A robot's camera mast folds on a hollow powered joint. Design the lining that leads a 4 mm cable through it, turns with the mast and carries the magnet ring by which a sensor reads the mast's angle.

Take the seat in the mast's root as datum. The root has a 14 mm bore there, opening above the seat into a recess 17 mm across. Below it:
- from 63.5 to 96 mm the lining passes a motor hub with a 16 mm bore, which spins at up to 800 rpm and mustn't be touched;
- from 108.1 to 113.1 mm sits the magnet ring, bore 14 mm.

The ring's field must reach the sensor undisturbed. A bought grommet, chosen to suit your bore, will close the top against rain. There is no load beyond the cable's drag. We build 100 a year.

The magnet ring rules out magnetic steels, which would draw its field away from the sensor, so this is aluminium. The outside is 13.96 mm: 0.04 mm under the bores of root and ring, as the adhesive wants, and about 1 mm clear of the spinning hub all round.

A bore of 11.5 mm leaves a 1.2 mm wall and plenty of room for the 4 mm cable. On top, a head 16.5 mm across and 1.5 mm thick drops into the root's recess and fixes the height, so the ring's place follows from one length. The lower end finishes flush with the ring, at 113.1 mm.

The tube is about eight times as long as it is thick and would bend away from the tool. It is therefore turned from thick-walled tube with the tailstock supporting its far end.

CAD program (OpenSCAD, mm):

```openscad
// Mast wire tube. The seat in the mast's root lies at z = 32, and the tube runs down from it toward -z.

$fn = 96;
eps = 0.01;

EDGE = 0.3;  // broken edge of turned pieces
GLUE_GAP = 0.04;
motor_stack = 10;
motor_length = 20;
out_z = 19;
in_z = -31.5;
brake_standoff = 15;
ROTOR_LEAD = 0.5;  // from the input's end to the rotor
MAGNET_OVERHANG = 2;
HALL_ROOM = 3;
HOUSING_WEB = 4;
BRAKE_EAR = 2.5;
BOARD_T = 1.6;
MAGNET_RING_T = 5;
RING_GAP = 1;
WIRE_TUBE_OD = 14;
WIRE_TUBE_ID = 11.5;
WIRE_TUBE_HEAD = 16.5;
WIRE_TUBE_SEAT = 6.5;

// Where the parts of a joint drive lie along its axis.
rotor = in_z - ROTOR_LEAD;
stack_end = rotor - MAGNET_OVERHANG - motor_stack;
web = stack_end - (motor_length - motor_stack) / 2 - HALL_ROOM;
brake = web - HOUSING_WEB;
board = brake - BRAKE_EAR - brake_standoff;
output_ring = board - BOARD_T - RING_GAP;

seat = out_z + WIRE_TUBE_SEAT;
end = output_ring - MAGNET_RING_T;
top = seat + 1.5;

// Cylinder from z0 to z1 with both outer edges broken by EDGE.
module turned(d, z0, z1) {
    rotate_extrude()
        polygon([
            [0, z0], [d / 2 - EDGE, z0], [d / 2, z0 + EDGE],
            [d / 2, z1 - EDGE], [d / 2 - EDGE, z1], [0, z1]
        ]);
}

// Bore from z0 to z1 with both mouths broken by EDGE.
module bore(d, z0, z1) {
    rotate_extrude()
        polygon([
            [0, z0 - eps], [d / 2 + EDGE + eps, z0 - eps], [d / 2, z0 + EDGE],
            [d / 2, z1 - EDGE], [d / 2 + EDGE + eps, z1 + eps], [0, z1 + eps]
        ]);
}

difference() {
    union() {
        turned(WIRE_TUBE_HEAD, seat, top);
        turned(WIRE_TUBE_OD - GLUE_GAP, end, seat + 1);
    }
    bore(WIRE_TUBE_ID, end, top);
}
```
